Job: insulate one coil side of a motor's auxiliary winding from the earthed steel core. The slot runs straight through a core 90 long. Measured from the motor's axis, it starts behind the tooth tips at radius 36.8, where it is 5.9 wide. Its flanks open by 7.5° each and meet a round bottom of radius 4.05, centred at radius 45.5. After winding, a U-shaped wedge closes the mouth, with legs that lap 3.5 down the inside of your part. The voltage to the core can reach 450 V. Keep at least 2 mm of surface path between copper and core at both ends. The winding runs at about 95 °C and is switched off at 130 °C. The whole is varnished. Copper needs all the room it can get. Eight per motor, 12,000 a year.

Every tenth of a millimetre here is taken from the copper, so the liner is a film, not a moulding. Polyester 0.25 thick insulates 450 V and leaves a round bottom of radius 3.8 for the wire.

The blank is cut from flat film and formed hot into a deep U. It follows both flanks and the round bottom, so it lies against the steel and does not spring inward while the coil is drawn in. The side towards the rotor stays open, because the wires enter there. The flanks run right up to the tooth tips at radius 36.8, which gives the wedge's legs their full lap.

The liner is 95 long in a core of 90. It stands out 2.5 at each end, more than the 2 mm of surface path asked for, and keeps the wires off the sharp edge of the end lamination.

CAD program (FreeCAD, mm):

```python
"""Slot liner."""

import math
import FreeCAD as App
import Part
from FreeCAD import Vector

CORE_H = 90
STATOR_SLOTS = 24
TOOTH_TIP_AT = 36.8  # the wedges lie against the back of the teeth's tips
SLOT_IN, SLOT_AT, SLOT_R = 37.6, 45.5, 3.8  # the copper's room, where it leaves liner and wedge
SLOT_FLARE = 180 / STATOR_SLOTS  # the teeth are parallel
FILM_T, FILM_OUT = 0.25, 2.5  # liners and wedges stand out of the core for creepage
FILM_L = CORE_H + 2 * FILM_OUT


def tan(degrees):
    return math.tan(math.radians(degrees))


def polar(radius, az):
    return radius * math.cos(math.radians(az)), radius * math.sin(math.radians(az))


def stator_slot(grown=0, start=SLOT_IN):
    r = SLOT_R + grown
    back, wide = polar(r, 90 + SLOT_FLARE)
    narrow = wide - (SLOT_AT + back - start) * tan(SLOT_FLARE)
    low = Vector(SLOT_AT + back, -wide, 0)
    high = Vector(SLOT_AT + back, wide, 0)
    bottom = Part.Arc(low, Vector(SLOT_AT + r, 0, 0), high).toShape()
    sides = Part.makePolygon([high, Vector(start, narrow, 0), Vector(start, -narrow, 0), low])
    return Part.Face(Part.Wire([bottom] + sides.Edges))


length = Vector(0, 0, FILM_L)

outside = stator_slot(FILM_T, TOOTH_TIP_AT).extrude(length)
inside = stator_slot(0, TOOTH_TIP_AT).extrude(length)
liner = outside.cut(inside)

result = liner
Part.show(result)
```
